A 0.8 g camera pack rides on a live beetle and is lifted off for charging; this part joins the pack's flat underside to a soft rubber pad that stays on the animal. The pad's top has a flat crown 2.4 mm wide, rounds over at 3.5 mm radius to 25° on both sides and runs on straight for 1.3 mm; measured from its front end it is 7.0 mm long, the first 1.5 mm must stay free for a peeling tab, and there is room back to 9.5 mm. Above the crown lies a flat strip 3.0 mm wide, which runs past both ends of the pad. The joint to the pad must peel by hand yet hold the pack in any attitude, in dry air, and the part must keep the limp pad in its curve. Ten are needed a year.

The part has to hold a curve that the rubber can't hold by itself. PET sheet, 0.25 mm thick, is cut flat by laser and bent over a warm form, after which it keeps its shape.

The underside repeats the pad's top: a 2.4 mm flat, 3.5 mm radii and 25° wings 1.3 mm long. The flat crown gives the strip above a level glue face.

The saddle is 6.5 mm long. Starting 1.9 mm behind the pad's front, it covers 5.1 mm of the pad and stands 1.4 mm past its rear end, where tweezers can start the peel. The taped area is about 5.1 × 8 = 41 mm². The pack's weight of 8 mN loads it with only 0.0002 MPa, so a weak, removable tape is enough.

CAD program (CadQuery, mm):

```python
"""Saddle. x runs rearward from its own front end, which lies 1.9 mm behind the pad's front."""

from math import cos, radians, sin
import cadquery as cq

PAD_T = 0.5
SADDLE_L = 6.5
SADDLE_T = 0.25
CROWN_W, CROWN_R, WING_L, WING_ANGLE = 2.4, 3.0, 1.3, 25


def draped_section(radius, thickness):
    """A flat crown with two wings that follow the beetle's back; the crown's underside is at height 0."""
    a = radians(WING_ANGLE)
    outer = radius + thickness

    def spot(side, r, along=0.0):
        return side * (CROWN_W / 2 + r * sin(a) + along * cos(a)), r * cos(a) - radius - along * sin(a)

    return (
        cq.Workplane("YZ")
        .moveTo(-CROWN_W / 2, 0)
        .lineTo(CROWN_W / 2, 0)
        .tangentArcPoint(spot(1, radius), relative=False)
        .lineTo(*spot(1, radius, WING_L))
        .lineTo(*spot(1, outer, WING_L))
        .lineTo(*spot(1, outer))
        .tangentArcPoint((CROWN_W / 2, thickness), relative=False)
        .lineTo(-CROWN_W / 2, thickness)
        .tangentArcPoint(spot(-1, outer), relative=False)
        .lineTo(*spot(-1, outer, WING_L))
        .lineTo(*spot(-1, radius, WING_L))
        .lineTo(*spot(-1, radius))
        .tangentArcPoint((-CROWN_W / 2, 0), relative=False)
        .close()
    )


saddle = draped_section(CROWN_R + PAD_T, SADDLE_T).extrude(SADDLE_L)

result = saddle
```
